A heavy furnace door hangs on one upright hinge. This is the turning part, between the two fixed caps of a bracket.

Heights are from the lower cap's top face.
- The upper cap's underside is at 254 mm. A fixed 20 mm pin runs through both caps.
- Bought bearings to be housed: two wrapped bronze bushes, 20 x 23 x 30 mm, and a needle thrust bearing, 35 mm across and 4 mm thick, which lies on the lower cap.
- The door's arm is a steel bar 20 mm thick and 200 mm high, centred at 127 mm. Its square end lies 17.3 mm in front of the pin's axis and is welded on.
- A cover panel's edge lies 23 mm to the side of the axis, away from the door, and 21 mm behind it. On the same side the heads of two stop screws, at 112 and 142 mm, come within 21.3 mm of the axis.
- Over the 12 mm next to each cap, the bracket itself stands 21 mm behind the axis.
- Door and arm: about 170 kg, 503 mm from the axis. Swings 100° by hand, once or twice a day.
- Greased monthly. 20 a year.

The door's overhang is what the bushes feel, so they sit as far apart as the caps allow. With 219.5 mm between them, 1,670 N x 503 / 219.5 gives 3.8 kN on each, or 6.4 MPa over 20 x 30 mm.

The barrel is turned from hollow bar in S355, which welds well to the arm. It is 40 mm across and 253 mm long. The thrust bearing sinks 3.5 mm into its foot, which lifts the barrel 0.5 mm off the lower cap and leaves 0.5 mm at the top. Only the needles then carry the weight.

Between the bushes the bore is 21 mm, half a millimetre clear of the pin. One grease nipple in an M6 hole at mid-height fills this gap and feeds both bushes. A flat 17.3 mm from the axis and 201 mm high is just 20 mm wide, so the arm's end meets it fully for welding. The flat ends in shoulders 2.7 mm deep, and 200 mm apart they would leave a 200 mm bar no play. So it is milled 0.5 mm higher than the bar at each end.

Welding along one side bows the barrel, and bushes out of line would bind on the pin. So the bush seats and the thrust bearing's recess are bored in line only after the arm is welded on.

The weld must also clear the stop screws. Its corner on their side is 20 mm from the axis, and at full swing it comes round to their heads, so a bead there would stop the door short of 100°. On that side no weld is laid from 100 to 154 mm.

The model, in build123d:

```python
"""Hinge barrel, about the pin's axis. Its foot is on z = 0, 0.5 above the lower cap's top face; the arm lies toward -y, the door toward +x.

AXIS_Z and BARREL_Z are heights above the floor.
"""

from build123d import *

AXIS_Z = 1120
BARREL_D = 40
HINGE_HEIGHT = 270
HINGE_CAP = 8
BARREL_BORE = 21
BUSH_D = 23
BUSH_LENGTH = 30
THRUST_D, THRUST_THICK, BARREL_GAP = 35, 4, 0.5  # the thrust bearing lies sunk in the barrel's foot
THROAT = HINGE_HEIGHT - 2 * HINGE_CAP
BARREL_Z, BARREL_LENGTH = AXIS_Z - THROAT / 2 + BARREL_GAP, THROAT - 2 * BARREL_GAP
BUSH_Z = (THRUST_THICK - BARREL_GAP, BARREL_LENGTH - BUSH_LENGTH)
ARM_HEIGHT = 200
FLAT_HEIGHT = ARM_HEIGHT + 1                    # the arm has 0.5 of play at each end, between the flat's shoulders
ARM_FLAT = 17.3
X = Vector(1, 0, 0)
Z = Vector(0, 0, 1)
ORIGIN, CUT = Vector(0, 0, 0), Mode.SUBTRACT
STANDING = (Align.CENTER, Align.CENTER, Align.MIN)


def block(x, y, z, mode=Mode.ADD):
    """A box; each size is (from, to), or a width about 0."""
    spans = [sorted(s) if isinstance(s, tuple) else (-s / 2, s / 2) for s in (x, y, z)]
    with Locations(tuple((a + b) / 2 for a, b in spans)):
        Box(*(b - a for a, b in spans), mode=mode)


def rod(d, start, along, length, mode=Mode.ADD):
    with Locations(Plane(origin=start, z_dir=along)):
        Cylinder(d / 2, length, align=STANDING, mode=mode)


def holes(d, places, along, depth):
    with Locations(*(Plane(origin=p, z_dir=along) for p in places)):
        Cylinder(d / 2, depth, align=STANDING, mode=CUT)


def outline(corners):
    """A closed polygon; a third number rounds that corner."""
    with BuildSketch(mode=Mode.PRIVATE) as sketch:
        Polygon(*(c[:2] for c in corners), align=None)
        for c in corners:
            if len(c) > 2:
                fillet(sketch.vertices().sort_by_distance((c[0], c[1], 0))[0], c[2])
    return sketch.sketch


def turned(profile, along=Z, at=ORIGIN, mode=Mode.ADD):
    """A half section of (radius, length) corners, or a sketch of one, revolved about a line."""
    across = Plane(origin=at, z_dir=along).x_dir
    section = Plane(origin=at, x_dir=across, z_dir=across.cross(along)) * (outline(profile) if isinstance(profile, list) else profile)
    revolve(section, Axis(at, along), mode=mode)


def ring(outer, inner, start, end, along=Z, mode=Mode.ADD):
    """A plain ring between two radii."""
    turned([(inner, start), (outer, start), (outer, end), (inner, end)], along, mode=mode)


middle = AXIS_Z - BARREL_Z
with BuildPart() as part:
    ring(BARREL_D / 2, BARREL_BORE / 2, 0, BARREL_LENGTH)
    rod(THRUST_D + 0.5, ORIGIN, Z, THRUST_THICK - BARREL_GAP, CUT)
    holes(BUSH_D, [Z * z for z in BUSH_Z], Z, BUSH_LENGTH)
    block(BARREL_D, (-BARREL_D, -ARM_FLAT), (middle - FLAT_HEIGHT / 2, middle + FLAT_HEIGHT / 2), CUT)
    rod(6, Z * middle, X, BARREL_D / 2, CUT)  # grease for both bushes

result = part.part
```
